Bearing housings on a rail cart bolt to rough bent plates of a welded frame. Something accurate must lie between each housing foot and its plate. Measure from the M20 bolt's axis and the plate's face.

- Foot: face 13 mm from the plate, ending 24 mm past the bolt. The axle lies 111 mm the other way.
- Groove along the foot: 51.5 wide, its floor 19.5 from the plate with a 1.5 mm shim in it. Shims from 0.3 to 3 mm are chosen at assembly, and the housing moves with them.
- Load: 21 kN pressing at the axle, and up to 4 kN sideways across the groove.
- The seat must be true although the frame warps as it is welded.
- Quantity: 960 a year.

The groove can locate the housing sideways, so the pad gets a tongue for it, 51.3 mm wide with 0.2 mm of play. The bolt then needn't take the 4 kN.

The pad is 18 mm thick, which with the 1.5 mm shim fills the gap. The tongue is 7 mm high. It enters the groove by 5 mm, and its shoulders stay 2 mm off the foot, so only the shimmed face bears. With a 3 mm shim, 3.5 mm of tongue still engages.

The length is 160 mm: flush with the foot's end, and 25 mm past the axle, so the load lands on the pad. It lands only 25 mm from that end, so it presses on some 75 mm of the length, and hardest at the end itself: 2 x 21,000 N over 75 x 50 mm, or 11 MPa besides the bolt's own clamping, which S235 bears easily.

I saw it from 57 mm flat bar, mill the tongue and drill 22 mm for the bolt. It is milled loose and welded in after the frame has cooled, held true by a jig.

The part in build123d (millimetres):

```python
"""Seat pad. A tongue for the housing's groove; the origin is its bolt hole, on the milled face."""

from build123d import *

TREAD_D, FLANGE_D = 370, 410  # diameters of the cart's wheel, which set the axle's height
AXLE_Z = FLANGE_D / 2
CLEAR_Z = (FLANGE_D - TREAD_D) / 2 + 50
FOOT_END = AXLE_Z - CLEAR_Z
GROOVE_W = 51.5
BOLT_AT, BOLT_HOLE = 111, 22
PAD_W, PAD_T, PAD_L, TONGUE_W, TONGUE_H = 57.15, 18, 160, GROOVE_W - 0.2, 7
HIGH = (Align.CENTER, Align.CENTER, Align.MAX)

with BuildPart() as pad:
    with Locations((FOOT_END - BOLT_AT - PAD_L / 2, 0)):
        Box(PAD_L, PAD_W, PAD_T, align=HIGH)
        with GridLocations(0, PAD_W, 1, 2):
            Box(PAD_L, PAD_W - TONGUE_W, TONGUE_H, align=HIGH, mode=Mode.SUBTRACT)
    Hole(BOLT_HOLE / 2)

result = pad.part
```
